Two ball screws in each printer run in a pair of angular contact bearings, and this cap holds the pair in its housing. That makes 120 caps a year.

Measure from the housing's face, on the screw's axis. The bearings are 8 x 22 x 7, side by side in a 22 mm bore that is 14 deep. Each may be up to 0.12 narrower than its nominal width. The cap must clamp the outer rings in every case, and touch nothing that turns: the 12 mm screw passes through it, and the inner rings reach 12.5 across.

The housing has metal for at least 15 mm from the axis on all sides. At one of the two screws a fixed cover lies 16.48 mm from the axis. Moving parts come within 5 mm of the housing's face at the end of their overrun. The screw pushes with up to 150 N along its axis. It's dry and clean in there.

A pair can be 2 x 0.12 = 0.24 mm short of its bore. A flat cap would then rest on the housing and leave the bearings loose. This one has a spigot, 21.8 across and 0.6 high, which enters the bore and reaches even the narrowest pair before the plate touches.

The spigot's height and the bore's depth, milled to ISO 2768-m, may be out by 0.1 and 0.2, so the worst case needs 0.24 + 0.1 + 0.2 = 0.54. A spigot of 0.3 would leave only 0.06 for both errors, and the narrowest pair could then stay loose. The cap is 4 mm thick in all, which leaves 3.4 for the plate round the spigot.

The 19 mm hole leaves only the outer rings under the spigot, and clears the screw by 3.5 mm all round.

The cap is a 32 mm square of 6061, milled, 4 mm thick over the spigot, so it stays inside the 5 mm of room. Its edge clears the cover by 0.48 mm. For the same reason the four M3 screws are countersunk. They sit on a 24 mm square, where their threads still lie inside the housing's 15 mm. At 150 N each carries 38 N besides its preload.

The model, in build123d:

```python
"""Bearing cap. Its spigot bears on the outer rings, so that the screws clamp the pair whatever its width."""

from dataclasses import dataclass, replace
from itertools import product as combine
from build123d import *

def pm(half, centre=0):
    """Two places, one each side of a centre."""
    return centre - half, centre + half


def grid(*lists):
    """Every combination of the given coordinates."""
    return [*combine(*(v if isinstance(v, (tuple, list)) else [v] for v in lists))]


WAYS = {"+X": (1, 0, 0), "-X": (-1, 0, 0), "+Y": (0, 1, 0), "-Y": (0, -1, 0), "+Z": (0, 0, 1), "-Z": (0, 0, -1)}
OPPOSITE = {"+": "-", "-": "+"}
CLEARANCE = {2: 2.4, 2.5: 2.9, 3: 3.4, 4: 4.5, 5: 5.5}
FLAT = "ISO10642"
CAP_HEAD = {2: 3.8, 2.5: 4.5, 3: 5.5, 4: 7, 5: 8.5}


@dataclass(frozen=True)
class Screws:
    """A set of like screws or dowels: the way they are driven, and the points where their heads bear."""

    name: str
    kind: str
    d: float
    length: float
    way: str
    seats: list

    @property
    def places(self):
        return [facing(seat, self.way) for seat in self.seats]

    @property
    def other_end(self):
        """Dowels as the second of their two pieces meets them."""
        tips = [tuple(a + self.length * b for a, b in zip(seat, WAYS[self.way])) for seat in self.seats]
        return replace(self, way=OPPOSITE[self.way[0]] + self.way[1], seats=tips)

    def seen_from(self, origin):
        return replace(self, seats=[tuple(a - b for a, b in zip(seat, origin)) for seat in self.seats])

    def only(self, *numbers):
        return replace(self, seats=[self.seats[k] for k in numbers])


def facing(point, way):
    """The place of a part whose shank or shaft, drawn along -z, points the given way."""
    across = (0, 1, 0) if way[1] == "X" else (1, 0, 0)
    return Plane(point, x_dir=across, z_dir=-Vector(WAYS[way])).location


bearing_d = 22
cap_holes = grid(pm(12), pm(12))
cap_half = 15
cap_t = 4
cap_spigot = 0.6  # the narrowest pair in the deepest bore needs 0.54
ADD, CUT = Mode.ADD, Mode.SUBTRACT


def plane_at(axis, level):
    """A sketch plane across an axis. Its coordinates are (y, z) across X, (x, z) across Y and (x, y) across Z."""
    return {"X": Plane.YZ.offset(level), "Y": Plane.XZ.offset(-level), "Z": Plane.XY.offset(level)}[axis]


def prism(axis, reach, corners, mode=ADD):
    """Extrudes an outline of corners (u, v) or (u, v, radius) between two levels."""
    with BuildSketch(plane_at(axis, min(reach))) as sketch:
        Polygon(*[c[:2] for c in corners], align=None)
        for radius in sorted({c[2] for c in corners if len(c) > 2 and c[2]}):
            spots = [Vector(c[:2]) for c in corners if c[2:] == (radius,)]
            fillet([v for v in sketch.vertices() if any((Vector(v) - s).length < 1e-6 for s in spots)], radius)
    extrude(sketch.sketch, amount=max(reach) - min(reach), dir=WAYS["+" + axis], mode=mode)


def block(x, y, z, r=0, along="Z", mode=ADD):
    """A block between limits in x, y and z, with the edges along one axis rounded."""
    reach, u, v = {"X": (x, y, z), "Y": (y, x, z), "Z": (z, x, y)}[along]
    (u0, u1), (v0, v1) = sorted(u), sorted(v)
    prism(along, reach, [(u0, v0, r), (u1, v0, r), (u1, v1, r), (u0, v1, r)], mode)


def rod(axis, reach, centres, d, mode=ADD):
    with BuildSketch(plane_at(axis, min(reach))) as sketch:
        with Locations(*(centres if isinstance(centres, list) else [centres])):
            Circle(d / 2)
    extrude(sketch.sketch, amount=max(reach) - min(reach), dir=WAYS["+" + axis], mode=mode)


def bore(axis, reach, centres, d):
    rod(axis, reach, centres, d, CUT)


def turned(profile, places=(Location(),), mode=ADD):
    """Revolves a half section of (radius, z) about z, at each place."""
    with BuildPart(mode=Mode.PRIVATE) as body:
        with BuildSketch(Plane.XZ):
            Polygon(*profile, align=None)
        revolve(axis=Axis.Z)
    with Locations(*places):
        add(body.part, mode=mode)


def clear(screws, sink=0):
    """The clearance holes of a set of screws, countersunk for flat heads, or counterbored to the depth of sink."""
    r, head = CLEARANCE[screws.d] / 2, [(0, 0)]
    if screws.kind == FLAT:
        head = [(0, 0), (1.12 * screws.d, 0), (r, r - 1.12 * screws.d)]
    elif sink:
        wide = (CAP_HEAD[screws.d] + (0.7 if screws.d < 4 else 1)) / 2
        head = [(0, sink), (wide, sink), (wide, 0), (r, 0)]
    else:
        head.append((r, 0))
    turned([*head, (r, -screws.length), (0, -screws.length)], screws.places, CUT)


with BuildPart() as cap:
    block(pm(cap_half + 1), pm(cap_half + 1), (cap_spigot, cap_t), 4)
    rod("Z", (0, cap_spigot), (0, 0), bearing_d - 0.2)
    bore("Z", (0, cap_t), (0, 0), 19)
    clear(Screws("", FLAT, 3, cap_t, "-Z", [(u, v, cap_t) for u, v in cap_holes]))

result = cap.part
```
